A student locks and frees a drone's folding arm with this part, by bare hand and with about 4 N m. All distances run from the joint face where arm and root meet. Inboard, the root has a 34 × 3 mm stub trapezoidal thread (30°, 1.2 mm deep) from 1 to 10.5 mm, and a shoulder stops anything beyond 15 mm. Outboard, the arm has a collar 31.6 mm across and 6 mm thick, then a 28.8 mm shank to 35 mm, a cone down to 26 mm at 38 mm, then a 25 mm tube. The part must draw the collar against the root, and when freed it must clear the joint face and stay on the arm. Thrust bends the joint with 11 N m, backed by the hinge pin below. The craft flies in light rain; 9,000 are needed a year.

This is a union nut: a thread on the root and a shoulder behind the collar. Its 32 mm core passes over the 31.6 mm collar, so it slides back along the arm when free. Five turns move it 15 mm, which takes its mouth past the joint face.

To keep the joint from tipping open about the collar's edge, the draw must be about 11 / 0.0158 = 700 N. With thread and shoulder greased, friction is between 0.15 and 0.2, and 4 N m gives roughly 600 to 750 N. Dry, it is nearer 0.3 and the draw only about 390 N, so the sleeve must be greased at assembly and kept so. Even greased, the draw is bare, and the hinge pin covers the rest; the joint needs a test. About three turns engage, so the thread itself is lightly loaded.

The sleeve is 59 mm long and 39.6 mm across, with ten flutes for wet fingers, and tapers to 32.8 mm at the tube. A 29.2 mm bore guides it on the shank.

PA6-GF30 is moulded to shape. The 32 mm core, the shoulder and the thread are then cut on the lathe, so that they run true to each other.

CAD program (CadQuery, mm):

```python
"""Lock sleeve. A union nut: it screws on the root's stub, and its shoulder draws the arm's collar against the joint face.

z = 0 is the sleeve's mouth, 14 mm inboard of the joint face when locked, and z runs outboard.
Names that end in _X count along the arm from the hinge pin; BUTT_X is the joint face.
"""

import math
import cadquery as cq

BUTT_X = 22
LOCK_D, LOCK_LEAD, LOCK_TURNS = 34, 3, 5  # a stub trapezoidal thread
LOCK_DEPTH, LOCK_FLANK, LOCK_TIP, LOCK_CLEAR = 1.2, 15, 1.3, 0.2
RELIEF_W = 1.5 * LOCK_LEAD
COLLAR_L = 6
SHANK_D = 28.8
SLEEVE_X, SLEEVE_L, SLEEVE_D, SLEEVE_TIP_D, SLEEVE_TAPER = 8, 59, 39.6, 32.8, 19
FLUTES, FLUTE_W, FLUTE_DEEP = 10, 6, 0.8


def tan(degrees):
    return math.tan(math.radians(degrees))


def lathe_section(points):
    """Half a section, as (radius, height), for a revolve about z."""
    return cq.Workplane("XZ").polyline(points).close()


COLLAR_X = BUTT_X + COLLAR_L
STUB_ROOT_D, STUB_GROOVE_X = LOCK_D - 2 * LOCK_DEPTH, BUTT_X - 0.5


def thread_groove(bottom, mouth):
    """One right-handed turn of the lock's groove about z, between two radii."""
    half = LOCK_TIP / 2 + abs(mouth - bottom) * tan(LOCK_FLANK)
    path = cq.Workplane(obj=cq.Wire.makeHelix(LOCK_LEAD, LOCK_LEAD, bottom))
    return (
        cq.Workplane("XZ")
        .polyline([(bottom, -LOCK_TIP / 2), (mouth, -half), (mouth, half), (bottom, LOCK_TIP / 2)])
        .close()
        .sweep(path, isFrenet=True)
    )


SLEEVE_SHOULDER = COLLAR_X - SLEEVE_X
NUT_CORE_D, NUT_D = STUB_ROOT_D + 2 * LOCK_CLEAR, LOCK_D + 2 * LOCK_CLEAR
SLEEVE_BORE = SHANK_D + 0.4
NUT_GROOVE_Z = STUB_GROOVE_X - SLEEVE_X + LOCK_TIP + (LOCK_DEPTH + LOCK_CLEAR) * tan(LOCK_FLANK) - 0.03


def sleeve_moulding():
    """The lock sleeve before it is bored and threaded, from its mouth along z."""
    knee, waist, step = SLEEVE_L - SLEEVE_TAPER, SLEEVE_D / 2 - 0.6, SLEEVE_SHOULDER - 0.3
    moulding = lathe_section([
        (NUT_CORE_D / 2 - 0.2, 0), (SLEEVE_D / 2, 0), (waist, knee), (SLEEVE_TIP_D / 2, SLEEVE_L), (SLEEVE_BORE / 2 + 0.4, SLEEVE_L),
        (SLEEVE_BORE / 2, step), (NUT_CORE_D / 2 - 0.5, step),
    ]).revolve(360, (0, 0, 0), (0, 1, 0))
    flute = (
        cq.Workplane("XY", origin=(0, 0, 6))
        .moveTo(SLEEVE_D / 2 - FLUTE_DEEP - 0.2 + 2, 0)
        .rect(4, FLUTE_W - 1)
        .workplane(offset=SLEEVE_L - 6)
        .moveTo(waist - FLUTE_DEEP - 0.5 + 2, 0)
        .rect(4, FLUTE_W + 1)
        .loft()
    )
    for i in range(FLUTES):
        moulding = moulding.cut(flute.rotate((0, 0, 0), (0, 0, 1), i * 360 / FLUTES))
    return moulding


core, relief, thread_end = NUT_CORE_D / 2, NUT_D / 2 + 0.1, SLEEVE_SHOULDER - RELIEF_W
bore = lathe_section([
    (0, 0), (core + 1, 0), (core, 1), (core, thread_end), (relief, thread_end), (relief, SLEEVE_SHOULDER), (0, SLEEVE_SHOULDER),
]).revolve(360, (0, 0, 0), (0, 1, 0))
sleeve = sleeve_moulding().cut(bore)
groove = thread_groove(NUT_D / 2, core - LOCK_CLEAR)
for turn in range(LOCK_TURNS + 2):
    sleeve = sleeve.cut(groove.translate((0, 0, NUT_GROOVE_Z - turn * LOCK_LEAD)))

result = sleeve
```
